This lid closes the dust bin of a robot vacuum, and the user lifts the full bin out by it. A 6 x 2 mm magnet in the bin's floor, on another in the robot, holds the bin down. Measured from the centre of the bin's rim, the rim is 112 x 72 mm outside with 5 mm corners. A filter's top edge lies level with it along the last 8 mm at the rear. A foam gasket, 2 mm thick with a 106.8 x 60.8 mm opening centred 3 mm ahead, goes between. At the middle of each short side the bin has a ledge 18 mm long and 1 mm proud, whose underside is 8 mm below the rim. The robot's deck surrounds the bin with a 113 x 73 mm opening, widened to 59.3 mm from the centre over 22 mm at the ledges. A cover lies 4 mm above the rim. Suction reaches 28 kPa, and the contents should be visible. 60,000 a year.

Suction pulls the lid down, so the hooks only pull the bin off its magnet, carry it and keep the gasket squeezed. The plate is 2 mm of clear PC, 1.4 mm above the rim, which squeezes the foam by 0.6 and leaves 0.6 mm under the cover. Taken as a strip across the 60.8 mm opening, it sees 0.75 x 0.028 x 60.8² / 2² = 19 MPa, which PC carries. A 1.4 mm rib inside the opening stiffens it and centres the gasket.

A knob has no room above. Instead two hollows, 40 x 12 mm and 8 deep, leave a 10 mm bar between them to pinch.

Each side has a 16 mm wide arm, 1.2 mm thick, with a 14 mm wide barb under the ledge. It springs out 0.8 mm over 9.5 mm of length: 1.5 x 1.2 x 0.8 / 9.5² = 1.6% strain. A tail below takes a fingernail. Windows in the plate above the barbs let the mould form them without side cores. The mould's halves slide shut on each other there over 9.5 mm, and with sides that lean only 0.5 degrees they would gall and flash. So each window's inner side and two ends lean 3 degrees, which takes them 0.5 mm further out at the plate's top and still leaves 2.3 mm of plate over the gasket. The barb is narrower than the arm so that the window, 15.4 mm long at the plate's underside, ends within the arm's width; its fourth side then only forms the arm, and 0.5 degrees is enough there.

The model, in CadQuery:

```python
"""Bin lid, as it lies in the robot: the centre of the bin's rim is at (0, 34, 76), and the rear is toward +y."""

import math
import cadquery as cq

DRAFT = 0.5
SHUT_OFF = 3  # degrees, where the mould's halves slide shut on each other
WALL = 2
COVE = WALL / 2
ROOT = 0.5
BIN = (-56, 56, -2, 70)
BIN_Z = (21, 76)
BIN_HOOK = dict(wide=16, thick=1.2, drop=8, tail=5, barb=14)  # the barb's window ends within the arm's width
BIN_MID = (BIN[2] + BIN[3]) / 2
BIN_LID_Z = BIN_Z[1] + 1.4


def boxes(w, h, r, centres=((0, 0),)):
    """Rectangles with rounded corners."""
    return cq.Sketch().push(list(centres)).rect(w, h).reset().vertices().fillet(r)


def prism(section, wide, start, end, draft):
    """The (x, z) section extruded along y about the bin's middle; it is wide at the height start, and its ends lean in by the draft toward end."""
    half = wide / 2
    far = half - abs(end - start) * math.tan(math.radians(draft))
    ends = (
        cq.Workplane("YZ", origin=(0, BIN_MID, 0))
        .polyline([(-half, start), (half, start), (far, end), (-far, end)])
        .close()
        .extrude(100)
    )
    return (
        cq.Workplane("XZ", origin=(0, BIN_MID, 0))
        .polyline(section)
        .close()
        .extrude(wide, both=True)
        .intersect(ends)
    )


def hook_slot(half, top, hook):
    """The window over the barb, which the mould needs. The side along the arm forms it; on the other three the mould shuts."""
    low, high = top - hook["drop"] - 0.05, top + 6
    shut = (high - low) * math.tan(math.radians(SHUT_OFF))
    lean = (high - low) * math.tan(math.radians(DRAFT))
    section = [(half + 0.2, low), (half + 1.2, low), (half + 1.2 + lean, high), (half + 0.2 - shut, high)]
    return prism(section, hook["barb"] + 0.4, low, high, -SHUT_OFF)


def lid_hook(half, top, under, hook):
    """An arm that hangs from the lid's underside, beside its barb's window; a fingernail under the tail lets it go."""
    catch, out = top - hook["drop"] - 0.05, 1.2 + hook["thick"]
    section = [(1.2, under), (out + 0.1, under), (out - 0.1, catch - hook["tail"]), (1.4, catch - hook["tail"]), (1.2, catch - 2.4), (0.2, catch - 0.4), (0.2, catch), (1.2, catch)]
    section = [(half + u, z) for u, z in section]
    end = catch - hook["tail"] - 1
    # the plain arm, then its barb
    arm = prism(section[:5], hook["wide"], under, end, DRAFT)
    return arm.union(prism(section, hook["barb"], under, end, DRAFT))


BIN_OPENING = (BIN[0] + 2.6, BIN[1] - 2.6, BIN[2] + 2.6, BIN[3] - 8.6)  # inside the gasket, which also lies on the filter

high = BIN_LID_Z

# The plate, with an ear over each hook
lid = (
    cq.Workplane("XY", origin=(0, BIN_MID, high))
    .rect(BIN[1] - BIN[0] + 0.6, BIN[3] - BIN[2] + 0.6)
    .extrude(WALL)
    .edges("|Z")
    .fillet(5.3)
)
ears = (
    cq.Workplane("XY", origin=(0, BIN_MID, high))
    .rect(BIN[1] - BIN[0] + 6, BIN_HOOK["wide"] + 5)
    .extrude(WALL)
    .edges("|Z")
    .fillet(1)
)
lid = lid.union(ears)

# The rim that enters the bin's opening
x0, x1, y0, y1 = BIN_OPENING
opening = cq.Workplane("XY", origin=((x0 + x1) / 2, (y0 + y1) / 2, high))
rim = opening.placeSketch(boxes(x1 - x0, y1 - y0, 3)).extrude(-3.9, taper=DRAFT)
inside = opening.placeSketch(boxes(x1 - x0 - 2.8, y1 - y0 - 2.8, 1.6)).extrude(-3.9, taper=-DRAFT)
lid = (
    lid.union(rim.cut(inside))
    .edges(cq.selectors.BoxSelector((x0 - 0.5, y0 - 0.5, high - 0.1), (x1 + 0.5, y1 + 0.5, high + 0.1)))
    .fillet(ROOT)
)

# The hooks and their windows
hook = lid_hook(BIN[1], BIN_Z[1], high, BIN_HOOK)
slot = hook_slot(BIN[1], BIN_Z[1], BIN_HOOK)
lid = lid.union(hook).union(hook.mirror("YZ")).cut(slot).cut(slot.mirror("YZ"))
lid = (
    lid.edges("|Y")
    .filter(lambda edge: abs(edge.Center().z - high) < 0.01 and BIN[1] + 2 < abs(edge.Center().x) < BIN[1] + 2.9)
    .fillet(0.4)
)

# The grips
grips = [(0, 16), (0, 38)]
cups = (
    cq.Workplane("XY", origin=(0, 0, high))
    .placeSketch(boxes(44, 16, 5, grips))
    .extrude(-8, taper=DRAFT)
    .faces("<Z")
    .edges()
    .fillet(COVE + WALL)
)
lid = (
    lid.union(cups)
    .edges(cq.selectors.BoxSelector((-23, 7, high - 0.1), (23, 47, high + 0.1)))
    .fillet(COVE)
)
pockets = (
    cq.Workplane("XY", origin=(0, 0, high + WALL))
    .placeSketch(boxes(40, 12, 3, grips))
    .extrude(-8, taper=DRAFT)
    .faces("<Z")
    .edges()
    .fillet(COVE)
)
lid = lid.cut(pockets)

result = lid
```
